Two lamp glasses at the front of a pipe crawler need a frame that keeps them in and takes the knocks.

The lamp housing behind it has a face 104 x 52 mm with fully round ends. From the middle of that face:
- glasses, 36 mm in diameter and 4 thick, at 23 either side, standing 1.9 proud;
- reflectors 32.8 across behind them, whose light must not be cut off;
- M2.5 threads at 47.5 either side.

Each glass is already sealed round its edge in the housing and rests on a ledge there against outside water. Its sealing ring lies in a bore 38.3 mm across and 2.1 deep, which is open to the front, so the frame's back must keep the ring in. From inside, nitrogen pushes it outward with 0.4 bar. Clamping the glass is not wanted, since it could crack.

The front meets roots, rubble and pipe walls, so nothing should catch. Expect 300 a year.

The frame has to catch the glasses and keep their sealing rings in, not squeeze the glasses. Gas pushes each glass and its ring with 0.04 MPa x 1,152 mm² = 46 N, so two M2.5 screws, one at each end, are enough.

I mill it from 6061 plate, 5 mm thick, to the housing's outline, and anodise it. Each opening is 33 mm, just wider than the reflector, and overlaps the glass by 1.5 mm all round. Behind it a recess 36.3 mm across and 2.3 mm deep leaves 0.4 mm over a glass of exactly 4 mm, and the flat back round it holds the sealing ring. The lip over the glass is 2.7 mm thick. A recess 2.1 mm deep would leave a gap of only 0.2 mm: 4 mm float glass may be 4.2 mm thick, which takes up all of that, and the screws could then clamp the glass. At 2.3 mm deep, 0.2 mm stays free over the thickest glass.

A 3 mm chamfer runs round the front, so the pod slides off roots and edges. The screw heads sink into counterbores for the same reason. At 2.8 mm deep, the heads' outer edges would still stand about 0.2 mm out of the chamfer, where a root can catch. The counterbores are therefore 3.3 mm deep: the heads lie 0.8 mm under the front, and the chamfer is only 0.75 mm down at their outer edges. That leaves 1.7 mm of metal under the heads. The openings have a small 0.5 mm chamfer.

The part in FreeCAD (millimetres):

```python
"""Pod bezel."""

import FreeCAD as App
import Part
from FreeCAD import Vector

Y = Vector(0, 1, 0)
SIDES = (-1, 1)


def pairs(x, ys):
    return [(s * x, y) for y in ys for s in SIDES]


CLEAR = {2: 2.4, 2.5: 2.9, 3: 3.4, 4: 4.5, 5: 5.5, 6: 7}
COUNTERBORE = {2.5: 5, 3: 6, 4: 8}
PLAY = 0.1  # end float
LEAD = 0.5  # lead-in chamfer
FINE_WIDE = 2.1
POD = (104, 52)
BEZEL_T = 5
POD_EDGE = 3
POD_LAMPS = pairs(23, (0,))
POD_OPENING = 33
BEZEL_SCREWS, BEZEL_SINK = pairs(47.5, (0,)), 3.3  # the heads lie under the chamfer
POD_GLASS = (36, 4)
GLASS_OVER = 0.2  # 4 mm float glass may be this much thicker


def at_y(y, points):
    return [Vector(x, y, z) for x, z in points]


def slot(length, width):
    """A slot in the XZ plane, centred on the origin."""
    r = width / 2
    c = length / 2 - r
    return Part.Face(Part.Wire([
        Part.LineSegment(Vector(-c, 0, -r), Vector(c, 0, -r)).toShape(),
        Part.Arc(Vector(c, 0, -r), Vector(c + r, 0, 0), Vector(c, 0, r)).toShape(),
        Part.LineSegment(Vector(c, 0, r), Vector(-c, 0, r)).toShape(),
        Part.Arc(Vector(-c, 0, r), Vector(-c - r, 0, 0), Vector(-c, 0, -r)).toShape(),
    ]))


def drilled(shape, points, out, d, depth):
    """Holes under points on a face that looks along out."""
    for point in points:
        shape = shape.cut(Part.makeCylinder(d / 2, depth, point, -out))
    return shape


def reamed(shape, points, out, d, depth, lead=LEAD):
    for point in points:
        shape = shape.cut(Part.makeCone(d / 2 + lead, d / 2, lead, point, -out))
    return drilled(shape, points, out, d, depth)


def counterbored(shape, points, out, size, sink, depth):
    shape = drilled(shape, points, out, COUNTERBORE[size], sink)
    return drilled(shape, points, out, CLEAR[size], depth)


bezel = slot(*POD).extrude(Y * -BEZEL_T)
bezel = bezel.makeChamfer(POD_EDGE, [e for e in bezel.Edges if abs(e.CenterOfMass.y + BEZEL_T) < 0.01])
bezel = reamed(bezel, at_y(-BEZEL_T, POD_LAMPS), -Y, POD_OPENING, BEZEL_T)
bezel = drilled(bezel, at_y(0, POD_LAMPS), Y, POD_GLASS[0] + 0.3, POD_GLASS[1] + GLASS_OVER - FINE_WIDE + 2 * PLAY)
bezel = counterbored(bezel, at_y(-BEZEL_T, BEZEL_SCREWS), -Y, 2.5, BEZEL_SINK, BEZEL_T)

result = bezel.removeSplitter()
Part.show(result)
```
